This part joins a light detector to the optical block that feeds it. Each instrument has four, 1,600 a year.

Heights are from the lower edge of the detector's front face, on its centre line.

- Detector: 110 g, 51 deep, front face 19 wide × 53 high. Window at 23. Two M3 threads, 5 deep, at 47 and 5 to each side.
- Block: upright face with two M3 threads, 8 deep, at 5 and 13. Light leaves through a 2.5 hole at 23. The block's top is at 35; a foot juts out just below 0.
- A 1 mm sheet bracket for a small circuit board lies against one side. Its M2.5 clearance holes are at 19 and 37, 3 out from the block's face.
- The detector must sit flat, and no stray light may reach its window.
- The block's screws go in before the detector.

A plain plate between the two faces is enough: 19 × 53, the detector's own outline, and 6 thick. It is milled from aluminium 6061 and anodised black, so that it doesn't reflect light.

The two screw pairs work from opposite sides. The lower ones hold the plate to the block, and their heads lie in counterbores 3.2 deep, just below the face, so the detector sits flat over them. The upper ones come from the block's side into the detector. At 47 they are well above the block's top at 35, so a key reaches them.

With 6 mm of plate, an M3 × 10 screw enters the detector by 4 of its 5 mm. The light passes a 3.4 hole, only a little wider than the one in the block.

Two M2.5 threads, 7.5 deep, go into the edge for the bracket. The lower one fits between the light hole and the nearest counterbore.

The model, in build123d:

```python
"""Detector mount. The detector's lower edge is at z = 5, the block's face at x = 33."""

from build123d import *

CLEAR = {2.5: 2.9, 3: 3.4, 4: 4.5, 5: 5.5}
BEAM = 28
ARM_FACE = 33
MOUNT_T, PMT, PMT_LOW = 6, (51, 19, 53), 5
MOUNT_SCREWS, MOUNT_SINK, PMT_SCREWS, BRACKET_SCREWS = (10, 18), 3.2, [(-5, 52), (5, 52)], (24, 42)
X, Y, Z = Vector(1, 0, 0), Vector(0, 1, 0), Vector(0, 0, 1)
BELOW = (Align.CENTER, Align.CENTER, Align.MAX)
CUT = Mode.SUBTRACT


def facing(way, *point):
    """A place whose z points that way; if that is level, its y points up."""
    return Plane(point, x_dir=X if abs(way.Z) == 1 else Z.cross(way), z_dir=way).location


def holes(points, d):
    """Round holes in the open sketch."""
    with Locations(points):
        Circle(d / 2, mode=CUT)


def bores(places, d, depth):
    """Holes in the open part, each down from a place on its surface."""
    with Locations(places):
        Cylinder(d / 2, depth, align=BELOW, mode=CUT)


with BuildPart() as mount:
    with BuildSketch(Plane.YZ.offset(ARM_FACE)):
        with Locations((0, PMT_LOW)):
            Rectangle(*PMT[1:], align=(Align.CENTER, Align.MIN))
        holes(PMT_SCREWS + [(0, z) for z in MOUNT_SCREWS], CLEAR[3])
        holes((0, BEAM), CLEAR[3])
    extrude(amount=MOUNT_T)
    bores([facing(X, ARM_FACE + MOUNT_T, 0, z) for z in MOUNT_SCREWS], 6, MOUNT_SINK)
    bores([facing(-Y, ARM_FACE + MOUNT_T / 2, -PMT[1] / 2, z) for z in BRACKET_SCREWS], 2.5, 7.5)

result = mount.part
```
